A captive nut sits in a chamber in a centrifuge rotor's steel hub. The collar closes that chamber from above, holds the nut's plastic guide bush, and takes the nut's upward push of about 0.8 kN when the rotor is released.

Take the hub's top face as zero. The hub has an M20 × 1 internal thread, 9.5 mm deep. The bush is 16.1 mm outside. Its 18.6 mm foot must bear on the collar's lower end 8 mm down, and its barb, 16.6 mm across, snaps over the collar's top, 10.6 mm above that foot.

After the collar is in, the rotor body is lowered over it, with a 25 mm bore. The collar must come out with a spanner for service, but never by itself at 12,000 rpm. It gets wiped with ethanol. We make 1,000 rotors a year, with one collar each.

The body's 25 mm bore has to pass, so the head is 24.5 mm across, which leaves 0.25 mm a side. It is 2.5 mm high. With 8 mm below the head the collar is 10.5 mm long, and the bush's barb clears its top by 0.1 mm.

The thread is M20 × 1, set with threadlocker. A relief 2 mm wide and 18.4 mm across under the head lets the thread tool run out and the head seat flat. The bore is 16 mm, a 0.1 mm press on the bush, with a small chamfer at its lower edge to lead the barb in.

Two flats, 22 mm across and 1.8 mm deep, take an open spanner without making the head wider. The collar is turned from 303 stainless, with thread, seat and bore in one chucking so that the bush sits true to the hub. Only the flats are milled.

The part in CadQuery (millimetres):

```python
"""Collar. Origin: middle of the head's underside."""

import cadquery as cq

EDGE = 0.3
COLLAR_D, COLLAR_H, COLLAR_AF, FLAT_H, COLLAR_CHAMFER = 24.5, 2.5, 22, 1.8, 0.5  # the body's pilot bore passes over it
COLLAR_THREAD = 20
COLLAR_L = 8
THREAD_CHAMFER, RELIEF_D, RELIEF_W = 0.7, 18.4, 2
BUSH_D = 16

head, thread = COLLAR_D / 2, COLLAR_THREAD / 2
collar = (
    cq.Workplane("XZ")
    .polyline([
        (BUSH_D / 2, COLLAR_H), (head - COLLAR_CHAMFER, COLLAR_H), (head, COLLAR_H - COLLAR_CHAMFER), (head, 0),
        (RELIEF_D / 2, 0), (RELIEF_D / 2, -RELIEF_W), (thread, -RELIEF_W),
        (thread, -COLLAR_L + THREAD_CHAMFER), (thread - THREAD_CHAMFER, -COLLAR_L),
        (BUSH_D / 2 + EDGE, -COLLAR_L), (BUSH_D / 2, -COLLAR_L + EDGE),
    ])
    .close()
    .revolve(360, (0, 0, 0), (0, 1, 0))
)

# spanner flats
flats = (
    cq.Workplane("XY", origin=(0, 0, COLLAR_H))
    .rarray(COLLAR_AF + COLLAR_D, 1, 2, 1)
    .rect(COLLAR_D, 2 * COLLAR_D)
    .extrude(-FLAT_H)
)

result = collar.cut(flats)
```
